The driven pivot of a tilting camera box, with its slip clutch. Distances run outward from the head's middle.

- Camera box: 7 mm bore from 12 to 17, then 8 mm to 23; an M3 set screw at 19.5 locks this part. Water must not pass into the box.
- Fork arm: a bearing 10 x 15 x 4 from 27.5 to 31.5 and a 10 mm X-ring at 25.35 turn on this part.
- Tilt wheel: its 1 mm web runs from 33 to 34 and has to be gripped from 22 mm diameter inward.
- Clutch stack on a 10 mm shaft: a keyed plate with its flat 4.2 from the axis, a disc spring, a nut M10 x 0.5 ending at 38.05.
- Cover: inner face at 38.7.
- 590 N of clutch force; slips at 1 N m.
- Goes in by hand from outside, after box, bearing and X-ring; the clutch follows.
- 10 m of water. 200 a year.

Since the pin goes in from outside, through bearing and box, its diameters grow outward as far as the flange: 7, 8, 10 and then 22 mm. I turn it from stainless 303 bar and mill the flats.

The O-ring's groove is in the 7 mm nose, at 14.3. On its 5.5 mm root a 1 mm cord measures 7.5 mm, so it passes the set screw's hole in the 8 mm bore with 0.25 mm to spare on each side and only then enters its own bore.

The 9.99 mm seat slides through bearing and X-ring without force. A small shoulder of 11.6 mm touches the bearing's inner ring only.

The 22 mm flange is one face of the clutch, at 33. It is part of the pin, so the 590 N close through flange, wheel, plate and nut, and the bearing carries none of it. A flat on the threaded end keys the plate. The end stops at 38.35, short of the cover.

At 1 N m the 8 mm section sees about 10 MPa, and a little more at the set screw's flat.

CAD program (CadQuery, mm):

```python
"""Gear trunnion."""

import cadquery as cq

TILT_PLATE = (22, 10.02, 4.2)
ARM_FLOOR = 31.5
RING_GROOVE = (0.75, 1.4)
TRUNNION_D, TRUNNION_SHOULDER, TRUNNION_RING_Y, TRUNNION_FLAT, CLUTCH_FACE = 8, 23, 14.3, 3.4, (22, 33)
TRUNNION_NOSE = 7
TRUNNION_STEP = 17
TRUNNION_END = 38.35
CAMERA_REAR_ROOM = (14, 12)
TRUNNION_SCREW_Y = 19.5


def turned(*steps):
    """Revolves a half section of (diameter, z) about z."""
    return cq.Workplane("XZ").polyline([(d / 2, z) for d, z in steps]).close().revolve(360, (0, 0, 0), (0, 1, 0))


def ring_cut(inside, outside, middle, width):
    """A groove round z."""
    return turned((inside, middle - width / 2), (outside, middle - width / 2), (outside, middle + width / 2), (inside, middle + width / 2))


def trunnion(bore, *end):
    """A pin of the tilt axis; z is the distance from the head's middle. It slides through its bearing, and its O-ring passes the set screw's hole untouched."""
    inner, nose, seat = CAMERA_REAR_ROOM[1], TRUNNION_NOSE - 0.04, TRUNNION_D - 0.02
    pin = turned((bore, inner), (nose - 0.8, inner), (nose, inner + 0.4), (nose, TRUNNION_STEP + 0.25), (seat, TRUNNION_STEP + 0.75), (seat, TRUNNION_SHOULDER),
                 (9.2, TRUNNION_SHOULDER), (9.99, TRUNNION_SHOULDER + 0.8), (9.99, ARM_FLOOR), (11.6, ARM_FLOOR), *end)
    pin = pin.cut(ring_cut(TRUNNION_NOSE - 2 * RING_GROOVE[0], 9, TRUNNION_RING_Y, RING_GROOVE[1]))
    # flat for the set screw
    flat = cq.Workplane("YZ", origin=(TRUNNION_FLAT, 0, TRUNNION_SCREW_Y)).rect(8, 4.5).extrude(5 - TRUNNION_FLAT)
    return pin.cut(flat)


face_d, face = CLUTCH_FACE
pin = trunnion(0, (12.8, ARM_FLOOR + 0.3), (face_d, ARM_FLOOR + 0.3), (face_d, face), (9.98, face), (9.98, TRUNNION_END - 0.3), (9.4, TRUNNION_END), (0, TRUNNION_END))

# flat for the clutch plate, across the nut's M10 x 0.5
clutch_flat = (
    cq.Workplane("YZ", origin=(TILT_PLATE[2], 0, face + 0.7))
    .rect(8, 2 * (TRUNNION_END - face - 0.7))
    .extrude(6 - TILT_PLATE[2])
    .intersect(cq.Workplane("XY", origin=(0, 0, face + 0.7)).rect(20, 20).extrude(TRUNNION_END - face - 0.7))
)

result = pin.cut(clutch_flat)
```
